- Joins a drone's tail strut to the rubber-like buffer it lands on.
- Datum: the buffer's flat top face.
- Below: a buffer 50 mm across with a central M8 stud, 10 mm long. It wears and must be replaceable by hand.
- Above: a vertical carbon tube, 16 mm outside and 10 mm inside. Its end can be cut to suit.
- A fairing round the tube begins 33 mm above the datum; stay below it.
- Load: 2.1 kN in compression on a hard landing, at a sink rate of 1.5 m/s, plus drag from rolling or drifting.
- Wet grass, mud and grit.
- Quantity: 60 a year.

A bare tube end would punch into the soft buffer, so the shoe opens into a 50 mm flange that covers it fully: 2.1 kN over 1,960 mm² is 1.1 MPa. The flange is 2.5 mm thick at the rim and rises in a cone to the sleeve at 8 mm, so it is deepest where it bends most.

All of it is round, so I turn it from 6061 bar in one piece. The tube stands on a 12 mm floor, which is tapped M8 and takes the whole 10 mm stud with 2 mm to spare. A worn buffer unscrews by hand.

Above the floor, a 16.2 mm bore holds 20 mm of the tube in epoxy. The sleeve is 21 mm outside, which leaves a 2.4 mm wall against drag loads. It ends at 32 mm, 1 mm under the fairing. A small chamfer at the mouth guides the tube in. Anodising keeps off the wet.

The part in build123d (millimetres):

```python
"""Strut shoe."""

from collections import namedtuple
from functools import cache
from build123d import *

FIN_FOOT = 93
TAIL_FOOT, FOOT_STUD, SHOE_FLOOR = (50, 60), (8, 10), 12  # across and high
Tube = namedtuple("Tube", "d bore start end")
TAIL_STRUT = Tube(16, 10, TAIL_FOOT[1] + SHOE_FLOOR, 484)
FIT = 0.2  # play of a bonded tube in its hole


def polygon(points, plane=Plane.XZ, radius=0):
    with BuildSketch(plane) as sketch:
        Polygon(*points, align=None)
        if radius:
            fillet(sketch.vertices(), radius)
    return sketch.sketch


def stepped(*steps):
    """Half section of a turned piece from rows of (diameter, z): up its outside and back down its bore."""
    return polygon([(d / 2, z) for d, z in steps])


@cache
def make_strut_shoe():
    """Bonded on the strut's end, whose load it spreads over the whole foot."""
    top, cup, bore = FIN_FOOT - 1 - TAIL_FOOT[1], TAIL_STRUT.d + 5, TAIL_STRUT.d + FIT
    with BuildPart() as shoe:
        revolve(stepped((FOOT_STUD[0], 0), (TAIL_FOOT[0], 0), (TAIL_FOOT[0], 2.5), (cup, 8), (cup, top), (bore + 1, top), (bore, top - 0.5), (bore, SHOE_FLOOR), (FOOT_STUD[0], SHOE_FLOOR)))
    return shoe.part


result = make_strut_shoe()
```
